An ultrasonic distance sensor on a small robot has a two-part housing, and this is its lower half. All positions count from the midpoint between the two eyes. The halves meet 2 mm above it, and the mat lies 28 mm below. A board 47 × 13.6 × 1.2 mm stands upright with its back at 10.2 mm to the rear, its centre 0.2 mm low. A cable socket 12.4 wide, 13 high and 13 deep has its mouth at 46.5 mm, its centre 0.3 mm low; children pull its plug. A front plate 49 mm wide reaches back to 7.5 mm and down to 8 mm. Behind the housing's front wall it has an ear on each side, 5 mm high, which stands out 1.3 mm, reaches back to 8.5 mm and keeps the plate from coming out forward. The upper half offers pilot holes for 2.2 mm screws, 4.4 mm to either side at 25 mm. 100,000 a year.

The contents give a T-shaped shell: a 55 mm wide head for board and front plate, and a 22 mm wide tail for the socket, with walls of 1.4 mm and a floor 9.5 mm below the eyes.

Everything drops in from above, so the core can form the whole inside. Two ribs stand behind the board's lowest 2 mm and stop it from moving back. The socket lies in a close pocket, whose openings are 0.9 mm narrower on each side than the socket. These lips take the pull of the plug.

Two screws enter from below. Their heads sit in deep wells, 4.5 mm under the joint, so a 9.5 mm screw reaches 5 mm into the upper half and nothing stands out underneath.

ABS is tough enough for knocks. The part is injection moulded, parted at the joint, with 1° of draft. Under the socket, a plain floor would be 2.65 mm thick, nearly twice the walls, so it would show sink marks and cool slowly. A recess 1.25 mm deep from below, under the pocket, brings it down to 1.4 mm.

The part in build123d (millimetres):

```python
"""Sonar bottom."""

import math
from build123d import *

DRAFT = 1
PLAY = 0.1  # round the front plate
WALL = 1.4
SCREW_HOLE = 2.4
SCREW_HEAD = 4.6
SCREW_BOSS = 4.4
JACK, JACK_DEEP = (12.4, 13), 13
EYE_PITCH = 32
HEAD_W, HEAD_FROM, HEAD_TO, HEAD_R = 55, 6, 19, 5.5
SONAR_W, SONAR_L, SONAR_BOTTOM, SONAR_SPLIT, SONAR_TOP = 22, 48, -9.5, 2, 8.9
FACE_W = 49
FACE_BOTTOM = -8
FACE_TOP = 6
FACE_R = 3.8
FACE_TO = 7.5
BROW_Z, FACE_BROW, HEAD_BROW = 1, 7.7, 9.6  # the arches over the eyes
SONAR_BOARD, SONAR_BOARD_AT = (47, 13.6, 1.2), (0, 9, -0.2)
SONAR_SCREWS, SONAR_SEAT = [(-4.4, 25), (4.4, 25)], -2.5
SONAR_JACK = (0, SONAR_L - 1.5, -0.3)
Z = Vector(0, 0, 1)
EYES = [(-EYE_PITCH / 2, 0), (EYE_PITCH / 2, 0)]


def drafted(outline, start, end, angle=DRAFT):
    """The outline drawn out from height start to height end, narrowing by the draft."""
    neutral = Plane((0, 0, start), z_dir=Z if end > start else -Z)
    prisms = [Solid.extrude(Pos(Z=start) * face, Z * (end - start)) for face in outline.faces()]
    return Part([p.draft([f for f in p.faces() if abs(f.normal_at().Z) < 0.1], neutral, angle) for p in prisms])


def disc(diameter, *points):
    with BuildSketch() as sketch:
        with Locations(*(p[:2] for p in points or [(0, 0)])):
            Circle(diameter / 2)
    return sketch.sketch


def pad(width, length, *points, radius=0):
    with BuildSketch() as sketch:
        with Locations(*(p[:2] for p in points or [(0, 0)])):
            RectangleRounded(width, length, radius) if radius else Rectangle(width, length)
    return sketch.sketch


def figure(*points):
    """A closed polygon that faces +z."""
    area = sum(a[0] * b[1] - a[1] * b[0] for a, b in zip(points, points[1:] + points[:1]))
    with BuildSketch() as sketch:
        Polygon(*(points if area > 0 else points[::-1]), align=None)
    return sketch.sketch


def lean(depth):
    return depth * math.tan(math.radians(DRAFT))


def sonar_profile(width, bottom, top, radius, brow=0):
    """Seen from the front; widest where the shells meet."""
    with BuildSketch() as profile:
        add(figure(*((s * (width / 2 - lean(abs(z - SONAR_SPLIT))), z) for s in (-1, 1) for z in (bottom, SONAR_SPLIT, top)[::s])))
        fillet([v for v in profile.vertices() if abs(v.Y - SONAR_SPLIT) > 1], radius)
        if brow:
            add(disc(2 * brow, *((x, BROW_Z) for x, _ in EYES)))
    return profile.sketch


def sonar_body(end, inset=0):
    """One half of the housing from the split to height end, or the room in it."""
    with BuildPart() as body:
        for width, start, stop, radius, brow in ((HEAD_W, HEAD_FROM, HEAD_TO, HEAD_R, HEAD_BROW - inset), (SONAR_W, HEAD_FROM + 4, SONAR_L, WALL + 1, 0)):
            with BuildPart(mode=Mode.PRIVATE) as section:
                with BuildSketch(Plane.XZ):
                    add(sonar_profile(width - 2 * inset, SONAR_BOTTOM + inset, SONAR_TOP - inset, radius - inset, brow))
                extrude(amount=-2 * SONAR_L)
                add(drafted(pad(2 * HEAD_W, stop - start - 2 * inset, (0, (start + stop) / 2)), SONAR_SPLIT, 2 * end), mode=Mode.INTERSECT)
            add(section.part)
    return body.part


def face_opening():
    with BuildPart() as opening:
        with BuildSketch(Plane.XZ):
            add(sonar_profile(FACE_W + 0.2, FACE_BOTTOM - PLAY, FACE_TOP + PLAY, FACE_R + PLAY, FACE_BROW + PLAY))
        extrude(amount=-FACE_TO - 0.3)
    return opening.part


def jack_opening(end):
    _, y, z = SONAR_JACK
    return drafted(pad(JACK[0] - 1.8, JACK_DEEP + 6, (0, y - JACK_DEEP / 2)), z + math.copysign(JACK[1] / 2 - 0.8, end), SONAR_SPLIT, -DRAFT)


def sonar_shell(end):
    _, y, z = SONAR_JACK
    way = math.copysign(1, end)
    with BuildPart() as shell:
        add(sonar_body(end))
        add(sonar_body(end, WALL), mode=Mode.SUBTRACT)
        add(drafted(pad(JACK[0] + 3, JACK_DEEP + 2, (0, y - JACK_DEEP / 2 - 0.5)), SONAR_SPLIT, end - way * WALL / 2, -DRAFT))  # the socket's cradle
        add(drafted(pad(JACK[0] + 0.1, JACK_DEEP + 0.1, (0, y - JACK_DEEP / 2)), z + way * (JACK[1] / 2 + 0.05), SONAR_SPLIT, -DRAFT), mode=Mode.SUBTRACT)
        add(jack_opening(end), mode=Mode.SUBTRACT)
        back = SONAR_BOARD_AT[1] + SONAR_BOARD[2]
        add(drafted(pad(WALL, HEAD_TO - back - 0.7, *((s * 21, (HEAD_TO + back - 0.7) / 2) for s in (-1, 1))), end - way * WALL / 2, end - way * 4.5))  # back the board
        add(face_opening(), mode=Mode.SUBTRACT)
    return shell.part


with BuildPart() as shell:
    add(sonar_shell(SONAR_BOTTOM))
    add(drafted(disc(SCREW_HEAD + 2.6, *SONAR_SCREWS), SONAR_BOTTOM + 1, SONAR_SEAT + WALL))
    add(drafted(disc(SCREW_BOSS + 0.3, *SONAR_SCREWS), SONAR_SEAT, SONAR_SPLIT))
    add(drafted(disc(SCREW_HEAD, *SONAR_SCREWS), SONAR_SEAT, SONAR_BOTTOM - 1, -DRAFT), mode=Mode.SUBTRACT)
    add(drafted(disc(SCREW_HOLE, *SONAR_SCREWS), SONAR_SEAT, SONAR_SPLIT, -DRAFT), mode=Mode.SUBTRACT)
    _, y, z = SONAR_JACK
    add(drafted(pad(JACK[0], JACK_DEEP, (0, y - JACK_DEEP / 2)), z - JACK[1] / 2 - 0.05 - WALL, SONAR_BOTTOM - 1, -DRAFT), mode=Mode.SUBTRACT)  # leaves one wall under the socket's pocket

result = shell.part
```
